A water cannon's aiming axis is turned by a worm gear that must hold its position without power. The wheel is bought: bronze, module 2, 50 teeth, one start, right hand, throat diameter 104, on centres of 64. Measured from the worm's middle, 15 x 35 x 11 bearings begin at 48 on both sides, in bores of 35 through which the worm has to be fitted. A gearmotor's 10 mm shaft with a flat enters from one end and reaches in to 34. A 14 mm opening in the greased case gives access to the joint, 41 from the middle. The wheel's torque peaks at 150 N m, so the worm takes 3,000 N along its axis. The machine stands in spray, and 120 worms are needed yearly.

With centres of 64 and a wheel of 100, the worm's reference diameter is 28. One start of module 2 then has a lead angle of 4 degrees, which locks. The tip is 32 across and passes the 35 mm bearing bore, so the worm can be screwed in through its wheel.

The thread is 44 long with 2 mm chamfers. The wheel's throat can meet it over 40: 2 × √(52² − 48²).

Beside the thread the core is 21, a shoulder for the bearings on their 15 mm seats. The motor's shaft goes into a 10 mm bore, 28 deep. Two M5 set screws at 37.5 and 44.5 press on its flat, both within reach of the opening. They sit in the core, so the thin wall of the bearing seat carries no torque.

It is turned from quenched and tempered 420, hard against bronze and stainless, with the thread cut on the same lathe.

The part in build123d (millimetres):

```python
"""Worm."""

from math import pi, radians, tan
from build123d import *

B6202 = (15, 35, 11)
MODULE = 2
WORM_D = 28
WORM_L = 44
BACKLASH = 0.15
WORM_LEAD = pi * MODULE
WORM_SPAN = 48
WORM_CORE_D = 21
SET_SCREW_ZS = (37.5, 44.5)
UNDER = (Align.CENTER, Align.CENTER, Align.MAX)


def outline(*corners, plane=Plane.XY):
    """A polygon; a corner's third number is its radius."""
    with BuildSketch(plane) as sketch:
        Polygon(*[c[:2] for c in corners], align=None)
        for c in corners:
            if c[2:]:
                fillet(sketch.vertices().sort_by_distance((*c[:2], 0))[0], c[2])
    return sketch.sketch


def half_section(*corners):
    """The section of a round piece about Z, from (diameter, z); a corner's third number is its chamfer."""
    plain, points = [Vector(c[0] / 2, c[1]) for c in corners], []
    for k, (here, c) in enumerate(zip(plain, corners)):
        sides = (plain[k - 1], plain[(k + 1) % len(plain)])
        points += [here + (side - here).normalized() * c[2] for side in sides] if c[2:] else [here]
    return outline(*[(p.X, p.Y) for p in points], plane=Plane.XZ)


def at(origin, z=(0, 0, 1), x=None):
    return Plane(origin, x_dir=x, z_dir=z).location


def bored(d, depth, *spots):
    with Locations(*spots):
        Cylinder(d / 2, depth, align=UNDER, mode=Mode.SUBTRACT)


WORM_ROOT_D, WORM_TIP_D = WORM_D - 2.5 * MODULE, WORM_D + 2 * MODULE


def worm_gap(d):
    """The width of the worm's groove at diameter d."""
    return WORM_LEAD / 2 + BACKLASH + (d - WORM_D) * tan(radians(20))


z, span, end, over = WORM_L / 2, WORM_SPAN, WORM_SPAN + B6202[2] + 1, WORM_TIP_D + 1
with BuildPart() as p:
    revolve(half_section((0, -end), (B6202[0], -end, 0.5), (B6202[0], -span), (WORM_CORE_D, -span), (WORM_CORE_D, -z), (WORM_TIP_D, -z, 2), (WORM_TIP_D, z, 2), (WORM_CORE_D, z),
                         (WORM_CORE_D, span), (B6202[0], span), (B6202[0], end, 0.5), (0, end)), Axis.Z)
    gap = half_section((WORM_ROOT_D, -worm_gap(WORM_ROOT_D) / 2), (over, -worm_gap(over) / 2), (over, worm_gap(over) / 2), (WORM_ROOT_D, worm_gap(WORM_ROOT_D) / 2))
    with BuildLine(mode=Mode.PRIVATE) as path:
        Helix(WORM_LEAD, WORM_LEAD, WORM_D / 2)
    turn = sweep(gap, path.line, is_frenet=True, mode=Mode.PRIVATE)
    for k in range(-4, 4):
        add(Pos(Z=k * WORM_LEAD) * turn, mode=Mode.SUBTRACT)
    bored(10, 28, (0, 0, end))
    bored(5, WORM_CORE_D / 2, *[at((-WORM_CORE_D / 2, 0, z), (-1, 0, 0)) for z in SET_SCREW_ZS])

result = p.part
```
